A rail runs fore and aft between two raked legs of a drone, steadies its canister racks and carries about 0.5 kg of instruments. With the middle of its level axis as datum, saddles of 18 mm bore and 90 mm length grip it at 208 mm each way, and each may push sideways with 63 N. The legs, 25 mm tubes, have their axes 360 mm out and 30 mm up at each end, where clamps of 18 mm bore slope down toward the middle at 18.5° and reach 46 mm from the leg's axis; 200 a year.

The saddles ask for a level, straight tube and the clamps for sloping ends, so the rail is one 18 mm tube with two bends, made on a tube bender.

- **Bends.** The level and sloping axes meet 270 mm from the middle. At 80 mm radius the bend begins 257 mm out, 4 mm past the saddle's end. A 120 mm radius would begin at 251 mm, inside the saddle. The bend stretches the tube's outside by 9 / 80 = 11%, and 6061-T6 breaks at about 10 to 12%, so the tube is bent in the softer T4 temper and aged to T6 afterwards.
- **Ends.** They stop 14 mm from the leg's axis, 1.5 mm clear of its tube. That leaves 32 mm in the clamp, all of it straight.
- **Wall.** The push bends the rail with 63 × 0.138 = 8.7 N m. A 1.5 mm wall gives 296 mm³ and 29 MPa, which 6061-T6 carries easily, so there is no call for a heavier tube.

The part in FreeCAD (millimetres):

```python
"""Rail. The origin is the middle of its level axis; x runs along that axis and y points up."""

import math
import FreeCAD as App
import Part
from FreeCAD import Vector

LEG_D = 25
LEG_LEAN = 20
LEG_RAKE = 17.5
SKID_X = 443
SKID_Z = 17
SKID_CORNER = 520
RAIL_D, RAIL_WALL, RAIL_BEND, RAIL_Z, TEE_Z = 18, 1.5, 80, 465, 495


def sin(degrees):
    return math.sin(math.radians(degrees))


def cos(degrees):
    return math.cos(math.radians(degrees))


def leg_plane(sx, sy):
    along, up = Vector(0, sy, 0), Vector(-sx * sin(LEG_LEAN), 0, cos(LEG_LEAN))
    return Vector(sx * SKID_X, 0, SKID_Z), along, up


def tee_plane(sx, sy):
    """x up the leg, y along the rail's end, which stays upright and square to the leg."""
    origin, x_dir, y_dir = leg_plane(sx, sy)
    h = (TEE_Z - SKID_Z) / cos(LEG_LEAN)
    up = y_dir * cos(LEG_RAKE) - x_dir * sin(LEG_RAKE)
    inward = Vector(0, -sy * up.z, sy * up.y).normalize()
    return origin + y_dir * h + x_dir * (SKID_CORNER - h * sin(LEG_RAKE) / cos(LEG_RAKE)), up, inward


TEE, TEE_X, TEE_Y = tee_plane(1, 1)
RAIL_END = TEE + TEE_Y * (LEG_D / 2 + 1.5)
RAIL_KNEE = TEE + TEE_Y * ((RAIL_Z - TEE_Z) / TEE_Y.z)
RAIL_PATH = [
    Vector(-RAIL_END.y, RAIL_END.z - RAIL_Z, 0),
    Vector(-RAIL_KNEE.y, 0, 0),
    Vector(RAIL_KNEE.y, 0, 0),
    Vector(RAIL_END.y, RAIL_END.z - RAIL_Z, 0),
]


def bent_tube(path, radius, d, wall_t):
    edges = []
    start = path[0]
    for before, corner, after in zip(path, path[1:], path[2:]):
        back = (before - corner).normalize()
        ahead = (after - corner).normalize()
        half = back.getAngle(ahead) / 2
        bend_start = corner + back * (radius / math.tan(half))
        bend_mid = corner + (back + ahead).normalize() * (radius / math.sin(half) - radius)
        bend_end = corner + ahead * (radius / math.tan(half))
        edges.append(Part.LineSegment(start, bend_start).toShape())
        edges.append(Part.Arc(bend_start, bend_mid, bend_end).toShape())
        start = bend_end
    edges.append(Part.LineSegment(start, path[-1]).toShape())
    line = Part.Wire(edges)

    def rod(r):
        section = Part.Wire([Part.Circle(path[0], path[1] - path[0], r).toShape()])
        return line.makePipeShell([section], True, False)

    return rod(d / 2).cut(rod(d / 2 - wall_t))


rail = bent_tube(RAIL_PATH, RAIL_BEND, RAIL_D, RAIL_WALL)

result = rail
Part.show(result)
```
